This bar joins seven negative plates of a battery cell to one terminal post. Datum: its underside, on the post's axis.
- Seven zinc lugs, 4.5 mm thick and 22 mm wide, at 20.5 mm pitch, enter 6 mm from below.
- The post's foot is a slot shape, 48 x 28 mm at a height of 9 mm, narrowing 15° a side up to 15 mm. Its long side lies along the row.
- The jar is 135.6 mm wide inside here, along the row.
- Sulphuric acid covers the lugs and the bar, and stands 27 mm over the bar's top.
- Up to 333 A arrives from each side of the post, briefly; keep under 3 A/mm².
- Screwing down a cable puts 12 N m on the post.
- No play or contact faces are allowed in the current path. The foundry has no lead.

A joint without contact faces means casting the bar round lugs and foot. Brass won't do: it pours far above the melting point of zinc, so the lugs would melt. The acid rules out both metals as well: it dissolves zinc lugs, which gives off hydrogen, and eats the zinc out of the brass. The joint is sound only with lead throughout. So the bar is low-antimony lead, poured in a steel mould. Our foundry has none, so the casting goes to one that pours lead. The plates' designer is asked for grids and lugs in lead instead of zinc, and the post's designer for a lead post, all in the same sizes. No bar is poured until both the lugs and the post are lead. Lugs and foot are brushed bright and fluxed, so that the poured lead fuses with them; a first bar is sawn through to check that.

The height of 14 mm adds up from 6 mm of lug, 3 mm of metal between and 5 mm round the foot. The last millimetre of foot stands proud, so no thin film of metal has to run over it. The foot's taper locks it against pull, and its slot shape against 12 N m. Its round ends are centred 20 mm apart, so each takes at least 600 N. The lead beside them is soft for that, but the foot's fused underside holds too: a 28 mm circle of it alone carries 12 N m at 16 x 12000 / (π x 28³) = 2.8 N/mm², which even soft lead bears.

A width of 34 mm leaves 3 mm beside the foot. With 3° draft from the middle, the section is about 446 mm², so 333 A makes 0.75 A/mm². The bar is 134.5 mm long, which leaves about 0.6 mm to each jar wall.

The part in OpenSCAD (millimetres):

```openscad
// Negative strap, cast in lead round the lead lugs and the post's lead foot.

$fn = 96;

DRAFT = 3;  // of castings
TRIM_GAP = 0.1;  // room for a trimmed edge or gate
POSITIVES = 6;
PLATE_PITCH = 20.5;
LUG_W = 22;
LUG_DIP = 6;
GROWTH_ROOM = 24;  // between plates and straps, a tenth of a positive's height
NEGATIVE_T = 4.5;
STRAP_W = 34;
STRAP_H = 14;
STRAP_END = 3.5;
STRAP_EDGE_R = 2;
// the post's dovetail foot, which stands proud of the strap
KEY_L = 48;
KEY_W = 28;
KEY_H = 6;
KEY_DIP = 5;
KEY_FLARE = 15;
NEGATIVE_X = [for (i = [0 : POSITIVES]) (i - POSITIVES / 2) * PLATE_PITCH];
PLATES_W = POSITIVES * PLATE_PITCH + NEGATIVE_T;

// How far a drafted wall moves in over its height.
function lean(height, angle = DRAFT) = abs(height) * tan(angle);

// The strap's outside, with draft both ways from the mould's parting plane.
module strap_blank() {
    corner_x = PLATES_W / 2 + STRAP_END - STRAP_EDGE_R;
    hull()
        for (x = [-corner_x, corner_x], z = [STRAP_EDGE_R, STRAP_H - STRAP_EDGE_R], turn = [-90, 90])
            translate([x, 0, z])
                rotate([turn, 0, 0])
                    cylinder(h = STRAP_W / 2, r1 = STRAP_EDGE_R, r2 = STRAP_EDGE_R - lean(STRAP_W / 2));
}

// A negative grid's lug, from the plate's top edge upward.
module lug() {
    height = GROWTH_ROOM + LUG_DIP;
    inset = lean(NEGATIVE_T / 2);
    hull()
        for (side = [0, 1])
            mirror([side, 0, 0])
                rotate([90, 0, 90])
                    linear_extrude(height = NEGATIVE_T / 2, scale = [1 - 2 * inset / LUG_W, 1 - inset / height])
                        translate([-LUG_W / 2, 0])
                            square([LUG_W, height]);
}

// The foot keys the post in the strap against the bolt's torque and the cable's pull.
module post_foot() {
    end_x = (KEY_L - KEY_W) / 2;
    hull()
        for (x = [-end_x, end_x])
            translate([x, 0, 0])
                cylinder(h = KEY_H, r1 = KEY_W / 2, r2 = KEY_W / 2 - lean(KEY_H, KEY_FLARE));
}

difference() {
    strap_blank();
    translate([0, 0, STRAP_H - KEY_DIP - TRIM_GAP])
        post_foot();
    for (x = NEGATIVE_X)
        translate([x, 0, TRIM_GAP - GROWTH_ROOM])
            lug();
}
```
